At the foot of a prosthetic knee's cast frame, a separate piece must take the male pyramid that couples the knee to the tube below. The frame ends in a flat round face 58 mm across, with an 8 mm floor, a central 28 mm hole and four 6.6 mm holes at 19 mm radius, 90 degrees apart and 45 degrees off straight ahead, for M6 x 16 screws from above. The pyramid comes from below on the same axis: an M24 x 1 spigot 9 mm long, a 39 mm base and a 0.2 mm shim, with a pocket for an M4 lock screw 4.5 mm above that base at the front, the rear and each side. The worst load is 2,500 N down with 310 N m of bending. Rain that enters the frame has to run out here. We need 1,200 a year.

Everything but the small holes is round about one axis, so the piece is turned from 7075 and then drilled and anodised.

A 4 mm high pilot, 0.03 mm under the frame's 28 mm hole, centres it; the screws only clamp. Tipping about the flange's edge, 29 mm out, the two far screws carry (310 - 2,500 × 0.029) / 0.0424 = 5.6 kN, or 2.8 kN each, which suits M6.

Eight millimetres of each screw reach past the floor. With thread run-out and drill point the hole is 12.7 mm deep, so the body is 14 mm high and keeps 1.3 mm under it. A cone leads from the 58 mm rim to a 43 mm foot, whose flat is still wider than the pyramid's base.

The lock screw and a 2 mm drain meet that cone at a slant, so each starts on a spot face. The drain enters just above the spigot's end, so water in the frame stands no higher than that.

CAD program (FreeCAD, mm):

```python
"""Base. z = 0 is its foot, where the pyramid's shim bears; the frame's face is at z = 14. Forward is +x."""

import math
import FreeCAD as App
import Part
from FreeCAD import Vector

SHELL = [(-205, -29, 29, 29, 0, 33, 14, -14, 0), (-188, -32, 33, 31, 0, 15, 19, -16, 6), (-168, -35, 35, 33, 0, 4, 23, -18, 14), (-140, -39, 38, 33.6, 0, 2.5, 26, -21, 20),
         (-100, -43, 40, 34.3, 1, 2.5, 29, -27, 25), (-45, -43, 42, 34.9, 4, 2.5, 31, -27, 28), (-8, -44, 43, 35.4, 12, 1.8, 32, -30, 28), (20, -46, 47, 35.8, 22, 1.5, 35, -34, 24),
         (27, -45, 47, 34.8, 24, 1.5, 35, -34, 20), (32, -42, 44, 31.5, 25, 1.5, 34, -32, 16), (34, -37, 39, 26.5, 25, 1.5, 30, -29, 14)]
COLLAR_H, COLLAR_D = 14, 43
FLOOR_T = 8
BASE_PILOT = (28, 4)
BASE_BOLT = (6, 16)
BASE_BOLT_R = 19
DRAIN = ((-COLLAR_D / 2 - 8, 0, 10.5), (1, 0, 0), (2, COLLAR_D / 2))  # lets rain out of the base
LOCK_SPOT, DRAIN_SPOT = (5, 3.5), (3, 3)  # spot faces in the base's cone: diameter, depth
SPIGOT_D, SPIGOT_L, FINE = 24, 9, 1  # M24 x 1
SPIGOT_SEAT = ((SPIGOT_D, SPIGOT_L + 1.5), (SPIGOT_D - FINE, SPIGOT_L + 3))
SHIM = (25, 35, 0.2)  # chosen so that the tightened pyramid stands square: a quarter turn is 0.25 of shim, and the set spans 0.3
LOCK_SCREW = (4, 8)
LOCK_DROP = 4.5
RUN = 0.03
SPOT_LEAD = 1  # how far above its hole a spot face begins


def polar(r, degrees, about=(0, 0)):
    return about[0] + r * math.cos(math.radians(degrees)), about[1] + r * math.sin(math.radians(degrees))


def turned(*points):
    """A round piece, from (diameter, z) corners."""
    corners = [Vector(d / 2, 0, z) for d, z in points]
    outline = Part.Face(Part.makePolygon(corners + corners[:1]))
    return outline.revolve(Vector(0, 0, 0), Vector(0, 0, 1), 360)


def rims(part, *places):
    """The round edges at each (diameter, z)."""
    return [e for e in part.Edges if isinstance(e.Curve, Part.Circle)
            and any(abs(2 * e.Curve.Radius - d) < 1e-3 and (e.Curve.Center - Vector(0, 0, z)).Length < 1e-3 for d, z in places)]


def drill(part, at, along, *steps, point=140, lead=0):
    """Cuts a stepped hole: (diameter, depth) for each step; it starts with a lead-in and ends in the drill's point, as each step of a twist drill (118) does."""
    (d, depth), slope = steps[-1], 1 / math.tan(math.radians(point / 2))
    mouth = steps[0][0] + 2 * lead
    points = [(0, -0.5), (mouth, -0.5)]
    if lead:
        points += [(mouth, 0), (steps[0][0], lead)]
    for k, (size, end) in enumerate(steps):
        if k:
            start = points[-1][1] + (points[-1][0] - size) / 2 * slope * (point == 118)
            points.append((size, start))
        points.append((size, end))
    tool = turned(*points, (0, depth + d / 2 * slope))
    tool.Placement = App.Placement(Vector(*at), App.Rotation(Vector(0, 0, 1), Vector(*along)))
    return part.cut(tool)


def spot_face(hole, d, depth):
    """The flat on which a hole starts where the face slopes: its diameter, and its depth from the hole's start."""
    at, along = Vector(*hole[0]), Vector(*hole[1])
    return tuple(at - along * SPOT_LEAD), hole[1], (d, SPOT_LEAD + depth)


def tapped(d, pitch, screw):
    """The steps of a blind thread for a screw that goes in so far."""
    return (d, screw + 1.5 * pitch), (round(d - pitch, 1), screw + 3.2 * pitch)


BASE_BOLTS = [polar(BASE_BOLT_R, 45 + 90 * k) for k in range(4)]


def lock_thread(z, angle, surface):
    """The thread for a pyramid's lock screw, from the surface at that radius into the pyramid's seat."""
    return (*polar(surface, angle), z), (*polar(-1, angle), 0), (LOCK_SCREW[0], surface - SPIGOT_D / 2 + 2)


BASE_LOCK = lock_thread(LOCK_DROP - SHIM[2], 90, COLLAR_D / 2 + 4)
BASE_SPOTS = [spot_face(BASE_LOCK, *LOCK_SPOT), spot_face(DRAIN, *DRAIN_SPOT)]
BASE_THREAD = tapped(BASE_BOLT[0], 1, BASE_BOLT[1] - FLOOR_T)

top, rim, pilot = COLLAR_H + BASE_PILOT[1], 2 * SHELL[0][2], BASE_PILOT[0] - RUN
base = turned((0, 0), (COLLAR_D, 0), (rim, COLLAR_H - 1.5), (rim, COLLAR_H), (pilot, COLLAR_H), (pilot, top), (0, top))
base = base.makeFillet(2, rims(base, (COLLAR_D, 0)))
base = base.makeChamfer(0.5, rims(base, (pilot, top), (rim, COLLAR_H)))
base = drill(base, (0, 0, 0), (0, 0, 1), SPIGOT_SEAT[0], (SPIGOT_D - FINE, top + 1), lead=0.3)
for x, y in BASE_BOLTS:
    base = drill(base, (x, y, COLLAR_H), (0, 0, -1), *BASE_THREAD, point=118)
for spot in BASE_SPOTS:
    base = drill(base, *spot, point=180)
base = drill(base, *BASE_LOCK)
base = drill(base, *DRAIN)

result = base
Part.show(result)
```
